Covers and locates the angle sensor of a small pivot on a measuring glove. Heights are from the fork's flat seat; the pivot axis is the centre.

- Fork: a spigot 7.2 mm across and 0.4 high on the axis, and an M1.6 thread 6.2 mm from it.
- Turning magnet head: 4.4 mm across, 5.7 at the wrist, top at 2.65.
- Sensor board: 7.1 mm across, 0.6 thick, with its magnet side at 4.3. Small parts on its back need up to 0.9 mm.
- Up to two leads, 0.8 mm thick, are already soldered to the board when it goes in. They leave 50° either side of the screw.
- Room: radius 4.75 and height 6.85, apart from the screw's side, where 8.4 mm from the axis is free.
- Knit rubs over it; sweat and splashes.
- 46 a pair, 4,600 a year.

At 4,600 a year the lid earns a mould, so the shape is drawn to open in a straight pull with no slides. It is a PA6 cap 9 mm across and 6.6 high, with walls of about 0.8 mm.

The sensor has to sit on the pivot's axis and at the right height over the magnet. The mouth slips over the spigot with 0.1 mm of play a side. The board goes in from below and is glued against a ledge, which fixes its height from the fork's seat. Above the ledge the cavity goes on for 0.9 mm, for the parts on the board's back.

The leads can't be threaded through holes once soldered. Two slots 1.7 mm wide therefore run down to the open mouth, and they narrow upward so that they release from the mould. They are sealed after assembly.

One flat tail, 4 mm wide and 2 thick, takes the single M1.6 screw.

The part in FreeCAD (millimetres):

```python
"""Encoder lid. The origin is on the pivot's axis, CHEEK below the fork's flat seat; the screw is toward -x."""

import math

import FreeCAD as App
import Part
from FreeCAD import Vector

CHEEK = 3.2
EYE_R = 4.5
SPIGOT_D = 7.2
ENCODER_D = 7.1
ENCODER_Z = 8.1
LID_LEDGE, LID_ROOM, LID_TOP, LID_DRAFT = 6.4, 9, 9.8, 0.1
LID_SCREW, LID_TAIL, LID_NOTCH, LID_PLAY, NOTCH_AT, NOTCH_DRAFT = 6.2, 2, 1.7, 0.1, 130, 3.5
SMALL_CLEAR = 1.8


def lid_room():
    """Slips over the fork's spigot; the board lies against a ledge, and the parts on its back beyond that. Two slots, open to the mouth, take a board that is already wired."""
    low = LID_NOTCH / 2
    high = low - (LID_ROOM - CHEEK) * math.tan(math.radians(NOTCH_DRAFT))
    profile = Part.makePolygon([
        Vector(0, -low, CHEEK),
        Vector(0, low, CHEEK),
        Vector(0, high, LID_ROOM),
        Vector(0, -high, LID_ROOM),
        Vector(0, -low, CHEEK),
    ])
    notch = Part.Face(profile).extrude(Vector(EYE_R + 1, 0, 0))
    notches = [notch.rotated(Vector(0, 0, 0), Vector(0, 0, 1), turn) for turn in (NOTCH_AT, -NOTCH_AT)]

    seat = Vector(0, 0, CHEEK)
    spigot = Part.makeCone(SPIGOT_D / 2 + LID_PLAY, ENCODER_D / 2 + LID_PLAY, ENCODER_Z - CHEEK, seat)
    ledge = Part.makeCylinder(LID_LEDGE / 2, LID_ROOM - CHEEK, seat)
    return spigot.multiFuse([ledge] + notches).removeSplitter()


lid = Part.makeCone(EYE_R, EYE_R - LID_DRAFT, LID_TOP - CHEEK, Vector(0, 0, CHEEK))
top_edges = [e for e in lid.Edges if abs(e.CenterOfMass.z - LID_TOP) < 0.01]
lid = lid.makeChamfer(0.4, top_edges)

screw_at = Vector(-LID_SCREW, 0, CHEEK)
tail_end = Part.makeCylinder(LID_TAIL, LID_TAIL, screw_at)
tail = Part.makeBox(LID_SCREW, 2 * LID_TAIL, LID_TAIL, Vector(-LID_SCREW, -LID_TAIL, CHEEK))

part = lid.multiFuse([tail, tail_end]).removeSplitter()
part = part.cut(lid_room())
part = part.cut(Part.makeCylinder(SMALL_CLEAR / 2, LID_TAIL + 2, screw_at - Vector(0, 0, 1)))

result = part.removeSplitter()
Part.show(result)
```
